- Purpose: holds the standing half of a wheel hub motor on its fixed axle, with the brake and the encoder's reading head.
- Datum: the tyre's middle plane, outward positive; "up" is toward the key.
- Axle: 20.04 across, key 5 wide standing 2 proud, room from 0 to 16.
- Stator: bore 56, from -8 to 12.
- Brake: foot on the face at 16, three holes of 3.4 on a 32 mm circle, one of them straight up.
- Encoder head: ears on a face at 0, two holes of 3.2 at 17 up and 11 to either side; its body reaches inward to -11.7, within a 24.6 mm radius.
- A turning encoder ring starts at -12.5.
- Leads: three of 2 mm and one of 2.5 pass from the brake's side to the axle's slot below, under the stator.
- Torque: 16 N m from the motor, 4 N m from the brake.
- Yearly need: 600.

Stator, brake and encoder must share one axis, so a single turned piece of 6061-T6 carries all three. Stator seat and bore are cut in one chucking.

The seat is 55.96 across and ends at a 2 mm flange, against which the stator is bonded. The motor's torque shears the glue with only 16,000/(28 x 3,250) = 0.18 MPa, the lead slot taken off. A press fit on the axle centres the carrier, and a broached keyway takes the torque.

From 0 inward the piece is only a skirt with a 3 mm wall. The encoder head sits inside it, on two M3 threads in the floor. The skirt ends at -8, which leaves 4.5 mm to the turning ring.

A slot 9 mm wide runs the full length at the bottom, from 14.5 mm off the axis outward, so that the leads pass beneath the laminations. It leaves 4.5 mm of metal over the bore. Three M3 threads hold the brake.

CAD program (build123d, mm):

```python
"""Stator carrier. Carries stator, brake and encoder head; the leads of windings and brake run down its slot to the axle.

z runs outward along the axle from the tyre's middle plane, and the key lies toward +x, which is up on the robot; DOWN is inward.
"""

import math
from build123d import *

STACK_Z, STACK_L, STATOR_BORE = -8, 20, 56
AXLE_MID_D = 20
CARRIER_Z, CARRIER_L = 0, 16
KEY_W = 5
KEYWAY_OVER = 2.3
LEAD_WAY_W, LEAD_WAY_R = 9, 14.5  # along the stator carrier, under the laminations
BRAKE_Z = CARRIER_Z + CARRIER_L
BRAKE_PCD = 32
ENCODER_SCREW = (17, 11)
CARRIER_THREAD = 7
PITCH = {3: 0.5, 4: 0.7, 5: 0.8, 6: 1, 8: 1.25, 10: 1.5}
DOWN = (0, 0, -1)
SIDES = (1, -1)
FAR = 400


def tan(degrees):
    return math.tan(math.radians(degrees))


def polar(r, degrees):
    return Vector(r * math.cos(math.radians(degrees)), r * math.sin(math.radians(degrees)))


def facing(at, way, across=None):
    """A place whose z points along way."""
    return Location(Plane(at, x_dir=across, z_dir=way))


def turned(profile):
    """A round piece about z from its (radius, z) corners."""
    with BuildPart() as part:
        with BuildSketch(Plane.XZ):
            Polygon(*profile, align=None)
        revolve(axis=Axis.Z)
    return part.part


def tapped(d, depth):
    """A blind thread below z = 0, with its run-out and the drill's point."""
    core, floor = (d - PITCH[d]) / 2, depth + 3 * PITCH[d]
    return turned([(0, 1), (d / 2, 1), (d / 2, -depth), (core, -depth), (core, -floor), (0, -floor - core / tan(59))])


BRAKE_THREADS = [Pos(0, 0, BRAKE_Z) * Pos(polar(BRAKE_PCD / 2, k * 120)) for k in range(3)]
ENCODER_THREADS = [facing((ENCODER_SCREW[0], s * ENCODER_SCREW[1], CARRIER_Z), DOWN) for s in SIDES]


def stator_carrier_blank():
    r, bore, top, stop = STATOR_BORE / 2 - 0.02, AXLE_MID_D / 2, CARRIER_Z + CARRIER_L, STACK_Z + STACK_L
    return turned([
        (bore, top), (r + 2, top), (r + 2, stop), (r, stop), (r, STACK_Z + 0.5), (r - 0.5, STACK_Z), (r - 3, STACK_Z), (r - 3, CARRIER_Z), (bore, CARRIER_Z),
    ])


with BuildPart() as part:
    add(stator_carrier_blank())
    with Locations((0, 0, CARRIER_Z)):
        Box(AXLE_MID_D / 2 + KEYWAY_OVER, KEY_W, CARRIER_L, align=(Align.MIN, Align.CENTER, Align.MIN), mode=Mode.SUBTRACT)
    with Locations((-LEAD_WAY_R, 0, 0)):
        Box(STATOR_BORE, LEAD_WAY_W, FAR, align=(Align.MAX, Align.CENTER, Align.CENTER), mode=Mode.SUBTRACT)
    with Locations(*BRAKE_THREADS, *ENCODER_THREADS):
        add(tapped(3, CARRIER_THREAD), mode=Mode.SUBTRACT)

result = part.part
```
